In a pipetting robot's arm, four lift motors sit one above another on one cross plate near the root. Design that plate; 150 a year. x is measured from the arm's middle, z from the bench.

- Motors: four NEMA 14 (35 mm square, 22 mm pilot, M3 on a 26 mm square, 0.18 N m), axes at x -28.5 and z 460, 497, 534, 571, bodies behind.
- Arm spine: its face is at x 55. M4 screws come through it at z 456, 516, 576, and a 3 mm dowel stands out 4 mm at z 486.
- Side panel at x -77.5: M3 screws at z 460 and 580.
- Rubber end stop on the front: M4 stud, 6 mm long, at x 39, z 560. The head can press on it with 63 N.
- Tube clip below: M3 at x 46.5.
- Keep free: x 4 to 37 up to z 495, where a motor on the head runs in, and x 15 to 37 above z 590 for a belt.
- Parts behind leave 8.3 mm of depth.

The motors fix the shafts' positions, so the plate is milled from 6061 with the four pilots bored 22.1 mm in one set-up. It is anodised.

It is 8 mm thick. That stays inside the 8.3 mm of depth and leaves 2 mm of metal on each side of an M4 thread in the edge. All fixings to spine, side panel and clip are tapped into the edges, so the plate needs no flanges. The M4 holes towards the spine have 12 mm of thread. The dowel hole, 3.02 mm and 5.5 mm deep, sets the plate's height on the spine; the screws only clamp.

A notch from below, x 2 to 38.5 and up to z 500, lets the head's motor run in. The upper corner is cut down to z 586 from x 8 outward for the belt. Inner corners have a 6.5 mm radius, which a 12 mm cutter can follow. The end stop's M4 thread goes right through, 16 mm from the spine, so its push goes almost straight into the spine.

CAD program (FreeCAD, mm):

```python
"""Bulkhead."""

import math
import FreeCAD as App
import Part
from FreeCAD import Vector

X, Y, Z = Vector(1, 0, 0), Vector(0, 1, 0), Vector(0, 0, 1)
PITCH = {2: 0.4, 2.5: 0.45, 3: 0.5, 4: 0.7, 5: 0.8, 6: 1, 8: 1.25}  # ISO coarse threads
CLEAR = {2: 2.4, 2.5: 2.9, 3: 3.4, 4: 4.5, 5: 5.5, 6: 6.6}  # ISO 273 medium clearance holes
MOTORS = {23: dict(side=56.4, length=41, holes=47.14, screw=5, pilot=38.1, shaft=6.35, out=24, encoder=18),  # NEMA faces
          17: dict(side=42.3, length=40, holes=31, screw=3, pilot=22, shaft=5, out=28, encoder=14),
          14: dict(side=35, length=34, holes=26, screw=3, pilot=22, shaft=5, out=22, encoder=7.5),
          11: dict(side=28, length=32, holes=23, screw=2.5, pilot=22, shaft=5, out=76, encoder=0)}
ARM_HALF = 79
ARM_SKIN = 1.5
ARM_IN = ARM_HALF - ARM_SKIN
SPINE_X = 55
SPINE_Z = (436, 602)
BULKHEAD_Y = 525
PLATE_T = 8
SPINE_SCREW_Z = (456, 516, 576)
DOWEL_SLIP = 3.02
DOWEL_DEPTH = 5.5
SPINE_DOWEL_Z = 486
Y_BUFFER_Z = 560
RACK_X = (-24, -12)
MODULE = 0.5
PINION_TEETH = 20
PINION_R = MODULE * PINION_TEETH / 2
PINION_X = RACK_X[0] + MODULE - PINION_R
PINION_Z = (460, 497, 534, 571)
HEAD_X = (35, 43)
BUNDLE_D = 5
BULKHEAD_CLIP_X = 38


def drill(shape, points, way, d, depth):
    """Round holes that start at points and run along way."""
    for p in points:
        shape = shape.cut(Part.makeCylinder(d / 2, depth, Vector(*p), way))
    return shape


def blind(shape, points, way, d, depth):
    """Holes that end in the drill's point."""
    shape = drill(shape, points, way, d, depth)
    for p in points:
        shape = shape.cut(Part.makeCone(d / 2, 0, 0.3 * d, Vector(*p) + way * depth, way))
    return shape


def tap(shape, points, way, d, depth):
    """Blind tapped holes: the thread at its major diameter, and the tap drill three pitches deeper."""
    shape = drill(shape, points, way, d, depth)
    return drill(shape, points, way, round(d - PITCH[d], 2), depth + 3 * PITCH[d])


def outline(corners, y):
    """A face at y through corners (x, z) or (x, z, radius)."""
    points, runs = [Vector(c[0], y, c[1]) for c in corners], []
    for k, corner in enumerate(corners):
        p = points[k]
        if len(corner) == 2:
            runs.append((p,))
            continue
        back, on = (points[k - 1] - p).normalize(), (points[(k + 1) % len(points)] - p).normalize()
        half, r = back.getAngle(on) / 2, corner[2]
        middle = (back + on).normalize()
        runs.append((p + back * (r / math.tan(half)), p + middle * (r / math.sin(half) - r), p + on * (r / math.tan(half))))
    edges = []
    for run, following in zip(runs, runs[1:] + runs[:1]):
        if len(run) == 3:
            edges.append(Part.Arc(*run).toShape())
        edges.append(Part.LineSegment(run[-1], following[0]).toShape())
    return Part.Face(Part.Wire(edges))


def pattern(u, v, at=(0, 0)):
    """The corners of a u by v hole pattern."""
    return [(at[0] + a * u / 2, at[1] + b * v / 2) for a in (-1, 1) for b in (-1, 1)]


def clip_foot(d):
    """From a P-clip's loop to its screw."""
    return d / 2 + 6


def motor_holes(size, at=(0, 0)):
    return pattern(MOTORS[size]["holes"], MOTORS[size]["holes"], at)


SIDE_SCREW_Z = (460, 580)
HEAD_MID = sum(HEAD_X) / 2


def cross_plate(y, corners):
    """A plate across the arm: it butts on the spine at a dowel, carries a Y buffer, and the side panel is screwed to its free edge."""
    shape = outline(corners, y).extrude(Y * PLATE_T)
    shape = tap(shape, [(SPINE_X, y + PLATE_T / 2, z) for z in SPINE_SCREW_Z], X * -1, 4, 12)
    shape = blind(shape, [(SPINE_X, y + PLATE_T / 2, SPINE_DOWEL_Z)], X * -1, DOWEL_SLIP, DOWEL_DEPTH)
    shape = tap(shape, [(-ARM_IN, y + PLATE_T / 2, z) for z in SIDE_SCREW_Z], X, 3, 8)
    return drill(shape, [(HEAD_MID, y, Y_BUFFER_Z)], Y, 4, PLATE_T)


low, high = SPINE_Z
notch = [(2, low), (2, 500, 6.5), (38.5, 500, 6.5), (38.5, low)]  # the span motor runs into it
plate = cross_plate(BULKHEAD_Y, [(-ARM_IN, low), *notch, (SPINE_X, low), (SPINE_X, 586), (8, 586, 6.5), (8, high), (-ARM_IN, high)])
for z in PINION_Z:
    plate = drill(plate, [(PINION_X, BULKHEAD_Y, z)], Y, MOTORS[14]["pilot"] + 0.1, PLATE_T)  # NEMA 14 face
    plate = drill(plate, [(u, BULKHEAD_Y, v) for u, v in motor_holes(14, (PINION_X, z))], Y, CLEAR[3], PLATE_T)
plate = tap(plate, [(BULKHEAD_CLIP_X + clip_foot(BUNDLE_D), BULKHEAD_Y + PLATE_T / 2, low)], Z, 3, 5.5)

result = plate
Part.show(result)
```
